Two indicator lamps sit on a circuit board inside a meter, and each needs its light brought to the surface of the front plate.

- Plate: 1.6 mm thick, with a 1.2 mm hole; the pipe is fitted from behind and must stay put without glue.
- Board: its face is 3.9 mm behind the plate's back, and the lamp on it is up to 1 mm tall. The pipe must not touch the lamp.
- Beside one of the holes, a push button's flange comes within 1 mm of the pipe's axis, behind the plate.
- The pipe must not stand out of the plate.
- Needed: 200,000 a year, two to a meter.

Clear polycarbonate carries the light and is tough enough to be pressed in. The pipe is injection moulded in a polished cavity and gated at the side of its shoulder, which keeps both ends clear.

The front part is 1.1 mm in diameter and 1.6 mm long, so it slips into the hole and ends flush. A full press fit at this size would ask too much of both mouldings. Instead, four small ribs measure 1.4 mm across and crush by 0.2 mm in the hole. They run over only the rear half of the plate's thickness, then taper off as a lead-in.

Behind the plate the pipe widens to 1.6 mm. That shoulder sets the depth, and its 0.8 mm radius stays inside the 1 mm left by the button. A length of 2.5 mm leaves 3.9 - 2.5 = 1.4 mm over the board, so the lamp has at least 0.4 mm of air.

The part in CadQuery (millimetres):

```python
"""Light pipe."""

import math

import cadquery as cq

DRAFT = 1
PLAY = 0.1
PLATE_T = 1.6
LAMP_HOLE = 1.2
PIPE_D, PIPE_L, PIPE_GRIP = 1.6, 2.5, 0.2

pipe = (
    cq.Workplane("XY")
    .circle((LAMP_HOLE - PLAY) / 2)
    .extrude(PLATE_T)
    .faces(">Z")
    .edges()
    .fillet(0.3)
)

# the shank slips into its hole; four crush ribs with a lead-in grip it there
rib_side = (LAMP_HOLE + PIPE_GRIP) / math.sqrt(2)
ribs = cq.Workplane("XY").rect(rib_side, rib_side).extrude(PLATE_T / 2)
lead_in = (
    cq.Workplane("XY", origin=(0, 0, PLATE_T / 2))
    .rect(rib_side, rib_side)
    .extrude(PLATE_T / 4, taper=20)
)

body = (
    cq.Workplane("XY")
    .workplane(invert=True)
    .circle(PIPE_D / 2)
    .extrude(PIPE_L, taper=DRAFT)
)

result = pipe.union(ribs).union(lead_in).union(body)
```
